- Oil-tight cover over a pair of gears in the side of a robot's hand. It comes off for service.
- Datum: the axis of the first gear, with x toward the tool. The second gear's axis is at x = 100 mm.
- Housing face: a rounded slot shape, 248 × 148 mm, round a gear room of 216 × 116 mm. Eleven M6 threads follow its rim.
- Screw heads on the gear shafts end 2 mm below the housing face.
- The oil bath needs an M10 × 1 plug opening at x = 128 mm, 14 mm off the centre line.
- The tool flange turns beyond the housing. At its zero, a 6 mm hole in its rim lies at x = 204 mm on the centre line, and the cover must show that position to a plain pin.
- Weld spatter outside; 400 needed each year.

With only 2 mm above the gear shafts' screws, the inside has to be flat. That makes the cover a plain plate with an outline, milled from rolled 6061-T6 in one set-up.

It is 10 mm thick. The M6 heads sink 6 mm to lie flush and keep 4 mm under them. The plug's thread has 8.5 mm of metal below a shallow 20 mm spot face. Eleven screws stand no more than about 62 mm apart, which keeps the sealed rim pressed down all round.

The outline follows the housing and then narrows to a tongue that ends at x = 204 mm. A 6 mm hole drilled on that edge leaves a half-round notch. A pin laid in it and pushed into the flange's rim sets the axis to zero, with no separate pointer. The 6.6 mm screw holes alone would let the notch shift about 0.4 mm either way at each refit, some 120 mm from the flange's axis, which is 0.2°, or 1 mm at a point 300 mm from that axis. So two 6 mm dowels in the housing's rim locate the cover: one at x = 160 mm, 25 mm off the centre line on the side away from the plug, in a reamed hole of the cover, and one at x = -65 mm on the centre line, in a slot along x. The slot is 0.1 mm wider than its dowel, which leaves the notch less than 0.02 mm either way, or 0.05 mm at 300 mm. It is only 7.1 mm long, so that 3.4 mm of sealed rim stays between it and the gear room. The housing's designer is asked for the two holes in the rim, 6 H7 and 12 mm deep, with dowels 20 mm long, which end 2 mm below the cover's outside. A second 6 mm hole lies 14 mm further in than the notch. The outer edge is chamfered 1.5 mm.

The model, in build123d:

```python
"""Wrist cover. The first gear's axis is the y axis. Here the tool lies toward -x, so the brief's x has its sign turned; the housing's face is at y = -118, and the outside looks toward -y."""

import math
from collections import namedtuple
from build123d import *

Holes = namedtuple("Holes", "way points kind d depth fine", defaults=[None])  # kind: drill, tap, ream or counterbore; fine: a pitch other than the coarse one
Spur = namedtuple("Spur", "module teeth start end")
WAY = {"+X": Vector(1, 0, 0), "-X": Vector(-1, 0, 0), "+Y": Vector(0, 1, 0), "-Y": Vector(0, -1, 0), "+Z": Vector(0, 0, 1), "-Z": Vector(0, 0, -1)}
PITCH = {3: 0.5, 4: 0.7, 5: 0.8, 6: 1, 8: 1.25, 10: 1.5, 12: 1.75, 16: 2, 30: 2}


def polar(radius, angle, centre=(0, 0)):
    return centre[0] + radius * math.cos(math.radians(angle)), centre[1] + radius * math.sin(math.radians(angle))


def circle_of(d, angles, centre=(0, 0)):
    return [polar(d / 2, angle, centre) for angle in angles]


def spot(axis, level, point=(0, 0)):
    """A point of a view in space. Views: along X (y, z), along Y (x, z), along Z (x, y)."""
    u, v = point[:2]
    return {"X": (level, u, v), "Y": (u, level, v), "Z": (u, v, level)}[axis[-1]]


def holes(way, level, points, kind, d, depth):
    return Holes(way, [spot(way, level, point) for point in points], kind, d, depth)


O = (0, 0)
CLEAR = {3: 3.4, 4: 4.5, 5: 5.5, 6: 6.6, 8: 9, 10: 11, 12: 13.5, 16: 17.5, 20: 22}
COUNTERBORE = {5: 10, 6: 11, 8: 15, 10: 18, 12: 20}
PLUG = 10
PLUG_PITCH = 1
FLANGE_ZERO_PIN = 6
SIDE_SPUR = Spur(2, 50, 95, 109)
LAY = SIDE_SPUR.module * SIDE_SPUR.teeth
COVER_FACE = -118
COVER_THICK = 10
COVER_TIP = -204  # its notch lines up with the hole in the tool flange's rim at the flange's zero
COVER_OUTLINE = [(74, -74, 74), (74, 74, 74), (-150, 74, 62), (-172, 20, 6), (COVER_TIP, 12, 6), (COVER_TIP, -12, 6), (-172, -20, 6), (-150, -74, 62)]
COVER_SCREWS = circle_of(130, (-72, -24, 24, 72)) + [(-36, 65), (-36, -65)] + circle_of(130, (88, 134, 180, 226, 272), (-LAY, 0))
COVER_PLUG = (-128, -14)
COVER_DOWEL, COVER_DOWEL_AT = 6, (-160, 25)  # with the slot it brings the notch back to its place at each refit; H7
COVER_SLOT = [(61.45, -3.05, 3.05), (68.55, -3.05, 3.05), (68.55, 3.05, 3.05), (61.45, 3.05, 3.05)]  # round a second dowel at (65, 0), free toward the first
COVER_RECESS = 1.5
COVER_PORT = holes("-Y", COVER_FACE - COVER_THICK + COVER_RECESS, [COVER_PLUG], "tap", PLUG, COVER_THICK + 1)._replace(fine=PLUG_PITCH)
COVER_HOLES = [
    COVER_PORT,
    holes("-Y", COVER_FACE - COVER_THICK, COVER_SCREWS, "drill", CLEAR[6], COVER_THICK + 1),
    holes("-Y", COVER_FACE - COVER_THICK, COVER_SCREWS, "counterbore", COUNTERBORE[6], 6),
    holes("-Y", COVER_FACE - COVER_THICK, [COVER_PLUG], "counterbore", 20, COVER_RECESS),
    holes("-Y", COVER_FACE - COVER_THICK, [(COVER_TIP, 0), (COVER_TIP + 14, 0)], "drill", FLANGE_ZERO_PIN, COVER_THICK + 1),
    holes("-Y", COVER_FACE - COVER_THICK, [COVER_DOWEL_AT], "ream", COVER_DOWEL, COVER_THICK + 1),
]


def rounded_corners(points):
    """For each corner of an outline: where its arc starts, its middle and its end."""
    flat = [Vector(*point[:2]) for point in points]
    arcs = []
    for before, corner, after, point in zip(flat[-1:] + flat[:-1], flat, flat[1:] + flat[:1], points):
        radius = point[2] if len(point) > 2 else 0
        back, on = (before - corner).normalized(), (after - corner).normalized()
        half = math.radians(back.get_angle(on)) / 2
        reach = radius / math.tan(half)
        arcs.append((corner + back * reach, corner + (back + on).normalized() * (radius / math.sin(half) - radius), corner + on * reach) if radius else (corner, corner, corner))
    return arcs


def outline(points):
    """A sketch of lines and tangent arcs."""
    arcs = rounded_corners(points)
    with BuildSketch() as sketch:
        with BuildLine():
            for (start, middle, end), (following, _, _) in zip(arcs, arcs[1:] + arcs[:1]):
                if (end - start).length > 1e-6:
                    ThreePointArc(start, middle, end)
                if (following - end).length > 1e-6:
                    Line(end, following)
        make_face()
    return sketch.sketch.face()


def view(axis, level):
    return {"X": Plane.YZ.offset(level), "Y": Plane.XZ.offset(-level), "Z": Plane.XY.offset(level)}[axis[-1]]


def facing(way, origin):
    """A plane whose z is that way, with x along the first direction of the view."""
    if isinstance(way, str):
        return Plane(origin, x_dir=(0, 1, 0) if way[1] == "X" else (1, 0, 0), z_dir=WAY[way])
    return Plane(origin, x_dir=(0, 1, 0), z_dir=way)


def slab(axis, points, start, end, draft=0, edge=0):
    """An outline extruded from one level to another, with draft, its far edge rounded."""
    way = WAY["+" + axis] * math.copysign(1, end - start)
    with BuildPart() as part:
        face = view(axis, start) * outline(points)
        extrude(face if face.normal_at().dot(way) > 0 else -face, abs(end - start), taper=draft)
        if edge:
            fillet(part.faces().sort_by(Axis((0, 0, 0), way))[-1].edges(), edge)
    return part.part


def spun(axis, profile, centre=O):
    """A profile of (radius, level) revolved about an axis."""
    with BuildPart() as part:
        revolve(Plane.XZ * outline(profile), Axis.Z)
    return facing("+" + axis, spot(axis, 0, centre)) * part.part


def drill_size(feature):
    """Diameter and full depth of the drill that opens a hole."""
    if feature.kind == "tap":
        pitch = feature.fine or PITCH[feature.d]
        return round(feature.d - pitch + 0.001, 1), feature.depth + 2 * pitch
    return (round(feature.d - 0.15, 2), feature.depth + 0.5) if feature.kind == "ream" else (feature.d, feature.depth)


def hole_cutters(features):
    cutters = []
    for feature in features:
        d, depth = drill_size(feature)
        point = 0 if feature.kind == "counterbore" else d / 2 / math.tan(math.radians(70 if d < 25 else 59))
        widened = [(feature.d / 2, -feature.depth), (d / 2, -feature.depth)] if d < feature.d else []
        cutter = spun("Z", [(0, 0), (feature.d / 2, 0), *widened, (d / 2, -depth), (0, -depth - point)])
        cutters += [facing(feature.way, at) * cutter for at in feature.points]
    return cutters


with BuildPart() as part:
    add(slab("Y", COVER_OUTLINE, COVER_FACE, COVER_FACE - COVER_THICK))
    chamfer(part.faces().sort_by(Axis.Y)[0].edges(), 1.5)
    add(hole_cutters(COVER_HOLES), mode=Mode.SUBTRACT)
    add(slab("Y", COVER_SLOT, COVER_FACE + 1, COVER_FACE - COVER_THICK - 1), mode=Mode.SUBTRACT)

result = part.part
```
